This cap closes one side of a greased worm-gear housing that tilts a robot's camera, and it carries one end of the tilt shaft. Yearly need: 150.

Datum: the housing's side face, on the shaft's axis; outward is positive.
- The housing has a 34 mm bore on the axis. M3 threads, 6.5 mm deep, lie at 21 mm radius, at 0° and ±100°. The face has at least 27 mm of radius round the axis.
- The shaft is 8 mm in diameter. Its ball bearing, 8 × 16 × 5 mm, must have its inner end at −7 mm. It goes in before the cap is fitted.
- A shaft seal, 8 × 14 × 4 mm, keeps disinfectant mist out and grease in. It is fitted last, from outside.
- A swinging arm passes 12 mm outside the face.

If somebody forces the camera, this bearing sees about 120 N across the shaft. The shaft's other bearing sits in the housing itself.

The two bearings sit in different pieces, so the cap must bring its own seat into line with the housing. Its pilot, 33.97 mm in the 34 mm bore, does that. Pilot and seat are turned in one chucking, which keeps them concentric. Aluminium 6061 suits such a small turned part, and paint protects the outside.

The bearing enters from the inner end at −7 mm and stops against a step at −2 mm. Its seat is 0.01 mm under size, so the outer ring holds while the cap is handled. Beyond the step a 14 mm bore takes the seal from outside, with 1 mm between seal and bearing.

The flange is 50 mm in diameter, inside the face's 27 mm radius, and 3 mm thick. With M3 screw heads it stands out 6 mm, half the space to the swinging arm. The bearing presses on its seat with 120 / (16 × 5) = 1.5 MPa.

The part in FreeCAD (millimetres):

```python
"""Bearing cap."""

import math
import FreeCAD as App
import Part
from FreeCAD import Vector

CLEAR = {3: 3.4, 4: 4.5, 5: 5.5, 6: 6.6, 8: 9}
SEAT_GRIP = 0.01
TILT_POST_W = 36
GEAR_ROOM = (34, 22)
TILT_BEARING = (8, 16, 5)
TILT_SEAL, TILT_SEATS = (8, 14, 4), (-8, 11)  # DIN 3760, one outside each bearing; the bearings' inner faces
TILT_CAP = (50, 3)
TILT_CAP_SCREW_R = 21
TILT_CAP_TURNS = (0, 100, -100)


def polar(radius, turns):
    return [(radius * math.cos(math.radians(t)), radius * math.sin(math.radians(t))) for t in turns]


def rods(d, z0, z1, spots):
    return [Part.makeCylinder(d / 2, z1 - z0, Vector(x, y, z0)) for x, y in spots]


def turned(points):
    """Revolves a profile of (radius, z) about Z."""
    profile = Part.makePolygon([Vector(r, 0, z) for r, z in points + points[:1]])
    return Part.Face(profile).revolve(Vector(0, 0, 0), Vector(0, 0, 1), 360)


TILT_CAP_SCREWS = polar(TILT_CAP_SCREW_R, TILT_CAP_TURNS)


def make_bearing_cap():
    """Origin on the housing's side face, on the shaft's axis; Z points outward."""
    pilot, flange, seat, inside = (GEAR_ROOM[0] - 0.03) / 2, TILT_CAP[0] / 2, (TILT_BEARING[1] - SEAT_GRIP) / 2, TILT_SEATS[1] - TILT_POST_W / 2
    bore, top = TILT_SEAL[1] / 2, TILT_CAP[1]
    part = turned([(seat + 0.3, inside), (pilot - 0.5, inside), (pilot, inside + 0.5), (pilot, 0), (flange, 0), (flange, top), (bore + 0.5, top), (bore, top - 0.5),
                   (bore, inside + TILT_BEARING[2]), (seat, inside + TILT_BEARING[2]), (seat, inside + 0.3)])
    return part.cut(rods(CLEAR[3], 0, TILT_CAP[1], TILT_CAP_SCREWS))


result = make_bearing_cap()
Part.show(result)
```
